A laser scanner must look out level through a slot in a robot's skin, and this part holds it at the right height. The scanner weighs 190 g and has a base 70 x 70 mm, with M3 threads in its underside on a 56 x 56 pattern. That underside has to be 76 mm above the chassis plate.

The plate offers four M4 threads on a pattern of 108 across and 40 along the robot, centred under the scanner. Their screws must be reachable from above with the scanner in place.

The robot brakes at about 3 m/s², so the load is slight. Stiffness counts: each degree of tilt moves the beam by 87 mm at a distance of 5 m. Dry indoor air. 1,500 a year.

190 g at 3 m/s² is 0.6 N, so the stand is designed for level and access, not strength. A hat section suits both: one strip of 2 mm galvanised sheet, laser-cut and bent four times, with its top parallel to its feet. Turned or cast posts would add parts for nothing.

The top is 90 wide and 70 deep, so the scanner's whole base lies on it. Its M3 screws go in from below, before the stand is mounted.

The feet turn outward by 16 mm. That puts the M4 holes, 54 mm from the middle, outside both the legs and the scanner, and a key reaches them from straight above. The two legs are as deep as the top, 70 mm, which keeps the stand from rocking along the direction of braking. The zinc coat of the sheet is enough indoors, cut edges included.

CAD program (CadQuery, mm):

```python
"""Scanner stand."""

import math
import cadquery as cq

SCAN_Z = 182
M3_HOLE = 3.4
M4_HOLE = 4.5
BASE_Z = 70
BASE_T = 6
BASE_TOP = BASE_Z + BASE_T
SCAN_BASE_H = 20
SCAN_HEAD_H = 20
SCAN_PITCH = 56
STAND_TOP, STAND_W, STAND_L, STAND_FOOT, STAND_SCREW = SCAN_Z - SCAN_HEAD_H / 2 - SCAN_BASE_H, 90, 70, 16, (108, 40)
SHEET, BEND_R = 2, 2


def hat(width, height, span, depth, t, r):
    """A hat section along y, with its feet on z = 0."""
    x, i = width / 2, width / 2 - t
    half = [(i, height - t), (i, 0), (span / 2, 0), (span / 2, t), (x, t), (x, height)]
    mirrored = [(-u, v) for u, v in half[::-1]]
    section = cq.Workplane("XZ").polyline(half + mirrored).close().extrude(depth / 2, both=True)
    for radius, corners in ((r + t, [(x, height), (i, 0)]), (r, [(x, t), (i, height - t)])):
        section = (
            section.edges("|Y")
            .filter(lambda e: any(math.dist((abs(e.Center().x), e.Center().z), c) < 1e-4 for c in corners))
            .fillet(radius)
        )
    return section


stand = hat(STAND_W, STAND_TOP - BASE_TOP, STAND_W + 2 * STAND_FOOT, STAND_L, SHEET, BEND_R)
stand = stand.cut(cq.Workplane("XY").rarray(*STAND_SCREW, 2, 2).circle(M4_HOLE / 2).extrude(SHEET))
stand = stand.cut(cq.Workplane("XY").rarray(SCAN_PITCH, SCAN_PITCH, 2, 2).circle(M3_HOLE / 2).extrude(STAND_TOP))

result = stand
```
